- The last piece of an air plasma torch: it guides the arc and the spinning air out onto the work, and serves as the arc's earthed end.
- Datum: the lower face of the casing above it, 20 mm in diameter. The mouth must lie 80 mm below.
- The casing, of 303 stainless, has a 13 mm bore, and an M14 x 1 thread 12 mm deep from the datum.
- About 50 L/min of air; arc power up to 1 kW.
- The lower part should be slim, to pass beside fixture clamps. It works about 10 mm above the part.
- It wears, and is changed on the machine with hand tools while the casing is held.
- Needed: 60 a year, plus spares.

The nozzle must conduct, stand heat and come off easily, so it is turned from 303 stainless and screwed in. The casing is of the same steel, and such threads gall and seize on each other, the more so when hot: nickel anti-seize paste goes on the thread at every change. The threaded end is 10 mm long with a relief at its root, so the 20 mm shoulder seats flat on the casing and carries the current to earth.

The lower 50 mm is only 10 mm in diameter, then tapers out to 20 mm. Around a 4 mm mouth that leaves a 3 mm wall, less at the bevelled tip. The mouth runs 32 mm up and opens to a 6 mm throat, so the thin drill goes in only part of the way from the tip and the larger one comes from the thread's end. The drill's own cone forms the step. At the top the throat flares to 10 mm, which eases the air in from the 13 mm bore. At 50 L/min the cold air leaves at 0.00083 / 0.0000126 = 66 m/s.

Two flats 17 mm across, on the thick part, take a spanner.

The model, in CadQuery:

```python
"""Nozzle, mouth down. The origin is the middle of the mouth; the datum, the casing's lower face, lies at z = 80."""

import math
import cadquery as cq

TIP_D = 10
TIP_L = 50
TAPER_END = 66
NOZZLE_L = 80
CASING_D = 20
MOUTH_D = 4
MOUTH_L = 32
THROAT_D = 6
NOZZLE_THREAD = (14, 1, 10)
FLATS = (17, 64, 76)
FLAT_RUN_OUT = 4
NOZZLE_RELIEF = (12.4, 2)
BOTH = (-1, 1)


def pair(apart, y=0):
    return [(s * apart / 2, y) for s in BOTH]


def turned(profile):
    """Revolves (diameter, z) corners about z."""
    return (
        cq.Workplane("XZ")
        .polyline([(d / 2, z) for d, z in profile])
        .close()
        .revolve(360, (0, 0), (0, 1))
    )


def drill_step(large, small):
    """The length of a 118 degree drill's cone between two diameters."""
    return (large - small) / 2 / math.tan(math.radians(59))


def spigot(z, size, relief_d, relief_w):
    """A male thread above a shoulder at z, with its relief and its chamfer."""
    d, pitch, length = size
    return [(relief_d, z), (relief_d, z + relief_w), (d, z + relief_w), (d, z + length - pitch), (d - 2 * pitch, z + length)]


def spanner_flats():
    across, start, end = FLATS
    return (
        cq.Workplane("XZ")
        .pushPoints(pair(across + 2 * FLAT_RUN_OUT, (start + end) / 2))
        .slot2D(end - start + 2 * FLAT_RUN_OUT, 2 * FLAT_RUN_OUT, 90)
        .extrude(across, both=True)
    )


top = NOZZLE_L + NOZZLE_THREAD[2]
nozzle = turned([
    (MOUTH_D, 0), (TIP_D - 3, 0), (TIP_D, 3), (TIP_D, TIP_L), (CASING_D, TAPER_END), (CASING_D, NOZZLE_L),
    *spigot(NOZZLE_L, NOZZLE_THREAD, *NOZZLE_RELIEF),
    (THROAT_D + 4, top), (THROAT_D, top - 2), (THROAT_D, MOUTH_L + drill_step(THROAT_D, MOUTH_D)), (MOUTH_D, MOUTH_L),
])

result = nozzle.cut(spanner_flats())
```
